When a robot carriage overruns its track, this part must meet the end buffers. It hangs from the carriage plate beside the beam.

Datum: x from the part's middle along the track, y from the beam's centreline, z from the beam's underside. The plate's underside is at z 215, with holes for M12 at x ±28, y 165, and a 10 mm dowel between them. The buffers are 70 mm across, on y 190, z 51. The contact faces must be 80 mm apart. A hit brings up to 8 kN along x.

Keep clear of the beam and guide blocks, which reach y 150, and of switch flags that reach y 158 from z 110 to 130. A limit switch mounts on the +x face by two M3 screws at y 180, z 120 ± 8.5. A 6 mm setting pin passes along y at x 0, z 120. Yearly need: 60.

Buffer and plate lie 164 mm apart in height, so the part is a lever. As one profile 80 mm thick it can be flame-cut from S235 plate. Only the top is then faced, and the holes are drilled, tapped and reamed.

The round head has a 36 mm radius and covers the buffer, whose radius is 35 mm. It clears the beam by 4 mm. Above it the inner side is cut back to y 162, which passes the flags with 4 mm to spare. The top is 27 mm wide, from y 153 to 180, and clears the guide blocks by 3 mm.

That top is the weakest section. At the threads the moment is 8 kN x 0.15 m = 1.2 kN m. With the M12 holes taken off, the modulus is about 24,000 mm³, so the stress is about 50 MPa. The dowel takes the sideways push and keeps the setting-pin hole in place.

CAD program (CadQuery, mm):

```python
"""Striker."""

import math
import cadquery as cq

PITCH = {3: 0.5, 4: 0.7, 5: 0.8, 6: 1, 8: 1.25, 10: 1.5, 12: 1.75, 16: 2, 24: 3}  # ISO 261 coarse
TAP_DRILL = {3: 2.5, 4: 3.3, 5: 4.2, 6: 5, 8: 6.8, 10: 8.5, 12: 10.2, 16: 14, 24: 21}
ZERO_PIN = 6
SHEAR_DOWEL = (10, 24)
MIDDLE = (0, 0)


def polar(radius, angle, about=MIDDLE):
    return about[0] + radius * math.cos(math.radians(angle)), about[1] + radius * math.sin(math.radians(angle))


def both(half, middle=0):
    return middle - half, middle + half


def tangents(outline):
    """The straight stretch from each circle to the next: start, end, heading."""
    runs = []
    for (u0, v0, r0), (u1, v1, r1) in zip(outline, outline[1:] + outline[:1]):
        heading = math.degrees(math.atan2(v1 - v0, u1 - u0) + math.asin((r0 - r1) / math.hypot(u1 - u0, v1 - v0)))
        runs.append((polar(r0, heading - 90, (u0, v0)), polar(r1, heading - 90, (u1, v1)), heading))
    return runs


BEAM_W = 300
BEAM_H = 150
BEAM_R = 16
BLOCK_H = 45
STRIP_SEAT = 20
RAIL_Z = BEAM_H + STRIP_SEAT
BUFFER_D = 70
BUFFER_L = 70
STOP_W = 80
STOP_H = 70
BUFFER_AT = ((BEAM_W + STOP_W) / 2, BEAM_R + STOP_H / 2)
STRIKER_Y = 165
STRIKER_T = 80
STRIKER_TOP = RAIL_Z + BLOCK_H
STRIKER_SIDES, STRIKER_WAIST = (153, 180), 162  # the waist clears the flags
SWITCH_BODY, SWITCH_BOLTS, SWITCH_GAP, SWITCH_LEAD = (26, 12, 40), both(8.5), 2, 190  # it meets a flag so far before the buffer; the brake needs 110
FLAG, FLAG_Z = (SWITCH_LEAD + BUFFER_L, 20, 8), 120  # its face is milled on the beam, measured from the rail's shoulder; a ramp leads up to each end
SWITCH_AT = (BEAM_W / 2 + FLAG[2] + SWITCH_GAP + SWITCH_BODY[2] / 2, FLAG_Z)


def outlined(outline, plane="XY"):
    runs = tangents(outline)
    sketch = cq.Workplane(plane).moveTo(*runs[-1][1])
    for (u, v, r), (_, _, old), (leave, end, new) in zip(outline, runs[-1:] + runs[:-1], runs):
        if r:
            swing = (new - old) % 360 if r > 0 else -((old - new) % 360)
            sketch = sketch.threePointArc(polar(r, old + swing / 2 - 90, (u, v)), leave)
        sketch = sketch.lineTo(*end)
    return sketch.close()


def tapped(body, face, spots, size, depth):
    """Blind threads, with the tap drill run out below them."""
    return (
        body.copyWorkplane(face).pushPoints(spots).circle(size / 2).cutBlind(-depth)
        .copyWorkplane(face).pushPoints(spots).circle(TAP_DRILL[size] / 2).cutBlind(-depth - 3 * PITCH[size])
    )


def striker_outline():
    """A round head that covers the buffer, on a leg that hangs from the plate."""
    (inner, outer), top, r = STRIKER_SIDES, STRIKER_TOP, 10
    return [(*BUFFER_AT, BUFFER_D / 2 + 1), (outer + r, top - r, -r), (outer, top, 0), (inner, top, 0), (inner, RAIL_Z, 0), *[(STRIKER_WAIST - r, z, -r) for z in both(-FLAG[1], FLAG_Z)]]


top_face = cq.Workplane("XY", origin=(0, 0, STRIKER_TOP))
waist_face = cq.Workplane("XZ", origin=(0, STRIKER_WAIST, 0))
switch_face = cq.Workplane("YZ", origin=(STRIKER_T / 2, 0, 0))

striker = outlined(striker_outline(), "YZ").extrude(STRIKER_T / 2, both=True)
striker = tapped(striker, top_face, [(x, STRIKER_Y) for x in both(28)], 12, 25)
striker = (
    striker.copyWorkplane(top_face)
    .moveTo(0, STRIKER_Y)
    .circle(SHEAR_DOWEL[0] / 2)
    .cutBlind(-SHEAR_DOWEL[1] / 2 - 1)
)
striker = striker.copyWorkplane(waist_face).moveTo(0, FLAG_Z).circle(ZERO_PIN / 2).cutBlind(-47.5)
striker = tapped(striker, switch_face, [(SWITCH_AT[0], FLAG_Z + v) for v in SWITCH_BOLTS], 3, 10)

result = striker
```
